This piece ties together the two cheeks of a wheel fork at the ends of their lower arms, one at the front and one at the back. We build 80 forks a year, so 160 pieces.

The cheeks' inner faces are 530 mm apart. Their arms run from axle height to 320 mm above it, and end 800 mm ahead of the axle and 730 mm behind it. A tyre of 600 mm radius turns between them. At the front, a 20 mm plate that carries the travel motor is welded on your top edge. At peak drive torque the chain tips the motor back, and that plate pulls up on yours with up to 80 kN. The same design should serve both ends. Expect water and grit from the tyre.

The front position sets the strength, and the rear gets the same plate. It is a plain rectangle, 530 × 320 mm, laser-cut from 15 mm S355 and welded between the cheeks. Filling the arm's full height gives the longest weld on each cheek and makes the plate a deep beam.

Taken as a beam across 530 mm with the 80 kN at its middle, it sees 80 × 0.53 / 4 = 10.6 kN m. The section modulus is 15 × 320² / 6 = 256,000 mm³, so the stress is 41 MPa. The motor's seat hardly moves when the chain pulls.

Set just inside the ends of the arms, it clears the tyre by more than 100 mm even at the shorter rear end. It has no holes or bends, so there is no left, right, front or back to mix up. The edges of both faces are broken by 0.3 mm.

The model, in FreeCAD:

```python
"""Fork end plate, drawn flat about its own middle, which sits 160 above the axle: X runs from cheek to cheek, Y is up, Z runs along the arms."""

import FreeCAD as App
import Part
from FreeCAD import Vector

EDGE_BREAK = 0.3  # on plate edges that stay open to the hand
TYRE_R = 600
FORK_W = 580
CHEEK_T = 25
FORK_ROOM = FORK_W - 2 * CHEEK_T
SHOULDER_Z = 920
FORK_END_T = 15


def cut_edges(plate):
    """On both faces of a plate: its outline."""
    box = plate.BoundBox
    return [e for e in plate.Edges if abs(e.CenterOfMass.z - box.Center.z) > 0.49 * box.ZLength]


w = FORK_ROOM
h = SHOULDER_Z - TYRE_R
t = FORK_END_T

plate = Part.makeBox(w, h, t, Vector(-w / 2, -h / 2, -t / 2))
plate = plate.makeChamfer(EDGE_BREAK, cut_edges(plate))

result = plate
Part.show(result)
```
